A removable plastic tub of rice is kept warm from below. This part spreads the heat and stays in the machine when the tub is lifted off.

Datum: the tub's lower rear corner, outside; distances run forward.
- The tub's floor is level for 107 mm, then falls 1 in 10 for 40 mm and 1 in 6 for 63 mm. Its flat underside narrows from 132 to 109 mm. The rear wall rises at 88°.
- A heater mat, 84 × 44 mm, 25 W, sticks underneath at 47 mm.
- A thermal fuse and a thermistor hang at 86 mm, 24 mm either side of the middle, each on two M3 screws 16 mm apart.
- A bracket below has M3 nuts at 24 mm and M4 nuts at 86 mm, all 55 mm off the middle, and two M3 nuts behind the rear wall, 36 mm up and 50 mm off the middle.
- Nothing may stand proud toward the tub. Up to 65 °C, steam.
- 200 a year.

The mat covers only a small part of the floor, so the panel must carry heat sideways. Moving 10 W forward by 100 mm through a section of 120 × 3 mm costs about 20 K in aluminium; in stainless steel it would be over 170 K. I use 3 mm 5052, which also bends well.

It is cut flat and bent to the tub's own profile: a level shelf 130 mm wide, a leg up the rear wall, and two slopes 122 and 108 mm wide that follow the narrowing floor. The gap to the tub is only 0.3 mm, and 0.2 mm at the front slope. Air conducts poorly, and even this gap costs about 9 K at 25 W.

So no screw head may hold the tub up. All ten holes are countersunk on the tub's side, and 3 mm of sheet is deep enough for M3 and M4 heads. A dark paint helps the panel radiate its heat into the tub.

The model, in build123d:

```python
"""Heater panel. It lies close under the tub's floor and behind its rear wall; all its screws are sunk.

x runs from the middle to the right, y to the rear and z up. The brief's datum, the tub's lower rear corner, lies at y = 481.9, z = 518.
"""

import math
from build123d import *

UP, DOWN, LEFT, RIGHT, FORE, AFT = (Vector(v) for v in ((0, 0, 1), (0, 0, -1), (-1, 0, 0), (1, 0, 0), (0, -1, 0), (0, 1, 0)))
SIDES = (-1, 1)  # of a pair, the first copy is the left one
LOW = (Align.CENTER, Align.CENTER, Align.MIN)
CLEAR = {3: 3.4, 4: 4.5, 5: 5.5, 6: 6.6, 8: 9.0, 10: 10.5}
SUNK = {3: 1.7, 4: 2.3}  # depth of the countersink for an ISO 10642 head
LEAD_IN = 0.4
FEED_TOP = 503
WALL = 3  # of the vacuum-formed tub
SEAT_TOP = 622
TUB_TOP = SEAT_TOP + WALL
TUB_FLOOR_Z, TUB_SHELF_Z = FEED_TOP + WALL + 0.5, 521
TUB_SIDE_VIEW = [(162, TUB_TOP + 12), (182, TUB_FLOOR_Z), (272, TUB_FLOOR_Z), (335, 517), (375, TUB_SHELF_Z), (479, TUB_SHELF_Z), (483, TUB_TOP + 12)]
HEATER_T, HEATER_GAP, HEATER_HALF, HEATER_LEGS = 3, 0.3, (65, 61, 54), (40, 56)  # half widths of the shelf and of both slopes; lengths up the wall, to which the bend's radius is added, and down the second slope
HEATER_TOP = TUB_SHELF_Z - WALL - HEATER_GAP
HEATER_Z = HEATER_TOP - HEATER_T
HEATER_SCREWS, HEATER_WALL_SCREW = {3: (55, 458), 4: (55, 396)}, (50, 554)
CUTOUT_X = 24
CUTOUT_Y = 396
CUTOUT_SCREW = 8


def facing(point, way):
    """The place at a point whose z runs along way."""
    return Location(Plane(point, z_dir=way))


def block(x, y, z, mode=Mode.ADD):
    """A box between two values on each axis."""
    with Locations((min(x), min(y), min(z))):
        Box(*(abs(b - a) for a, b in (x, y, z)), align=Align.MIN, mode=mode)


def holes(points, way, d, depth, mode=Mode.SUBTRACT):
    with Locations(*(facing(p, way) for p in points)):
        Cylinder(d / 2, depth, align=LOW, mode=mode)


def seats(points, way, d, depth, lead=LEAD_IN):
    """Bores with a lead-in."""
    holes(points, way, d, depth)
    with Locations(*(facing(p, way) for p in points)):
        Cone(d / 2 + lead, d / 2, lead, align=LOW, mode=Mode.SUBTRACT)


def flange(edge, out, toward, width, t, leg, angle=90, radius=None):
    """A bent flange. edge: the middle of the flat's edge, on the face inside the bend; out: the way the flat runs; toward: the side it folds to; leg: the straight after the bend."""
    r, a = radius or t, math.radians(angle)
    on = lambda q, turn: Vector(q * math.sin(turn), r - q * math.cos(turn))
    run = Vector(math.cos(a), math.sin(a)) * leg
    with BuildSketch(Plane(edge, x_dir=out, z_dir=out.cross(toward))) as section:
        with BuildLine():
            ThreePointArc(on(r, 0), on(r, a / 2), on(r, a))
            Polyline(on(r, a), on(r, a) + run, on(r + t, a) + run, on(r + t, a))
            ThreePointArc(on(r + t, a), on(r + t, a / 2), on(r + t, 0))
            Line(on(r + t, 0), on(r, 0))
        make_face()
    extrude(section.sketch, amount=width / 2, both=True)


def at_z(z, points):
    return [(x, y, z) for x, y in points]


def pair(x, z):
    return [(-x, z), (x, z)]


WALL_SLOPE = (Vector(0, *TUB_SIDE_VIEW[-1]) - Vector(0, *TUB_SIDE_VIEW[-2])).normalized()
WALL_IN, WALL_TURN = RIGHT.cross(WALL_SLOPE), AFT.get_angle(WALL_SLOPE)  # square to the tub's rear wall, into the tub
HEATER_CORNER = Vector(0, TUB_SIDE_VIEW[-2][0] + (WALL + HEATER_GAP) * math.tan(math.radians(WALL_TURN / 2)), HEATER_TOP)
HEATER_BEND_R = 4
HEATER_BEND_Y = HEATER_CORNER.Y - HEATER_BEND_R * math.tan(math.radians(WALL_TURN / 2))
WALL_SCREWS = [HEATER_CORNER + RIGHT * s * HEATER_WALL_SCREW[0] + WALL_SLOPE * (HEATER_WALL_SCREW[1] - HEATER_TOP) for s in SIDES]
CUTOUT_SCREWS = [(s * CUTOUT_X + k * CUTOUT_SCREW, CUTOUT_Y) for s in SIDES for k in SIDES]

t, r = HEATER_T, HEATER_BEND_R
foot, knee, edge = (Vector(0, y, z + HEATER_Z - TUB_SHELF_Z) for y, z in TUB_SIDE_VIEW[2:5])
first, second = (knee - edge).normalized(), (foot - knee).normalized()
turns = FORE.get_angle(first), first.get_angle(second)
back = [r * math.tan(math.radians(a / 2)) for a in turns]
with BuildPart() as part:
    block((-HEATER_HALF[0], HEATER_HALF[0]), (edge.Y + back[0], HEATER_BEND_Y), (HEATER_Z, HEATER_TOP))
    flange((0, HEATER_BEND_Y, HEATER_TOP), AFT, UP, 2 * HEATER_HALF[0], t, HEATER_LEGS[0] + r, WALL_TURN, r)
    flange((0, edge.Y + back[0], HEATER_Z), FORE, DOWN, 2 * HEATER_HALF[1], t, (knee - edge).length - sum(back), turns[0], r)
    flange(knee - first * back[1], first, RIGHT.cross(first), 2 * HEATER_HALF[2], t, HEATER_LEGS[1], turns[1], r)
    for size, place in HEATER_SCREWS.items():
        seats(at_z(HEATER_TOP, pair(*place)), DOWN, CLEAR[size], t, SUNK[size])
    seats(at_z(HEATER_TOP, CUTOUT_SCREWS), DOWN, CLEAR[3], t, SUNK[3])
    seats(WALL_SCREWS, -WALL_IN, CLEAR[3], t, SUNK[3])

result = part.part
```
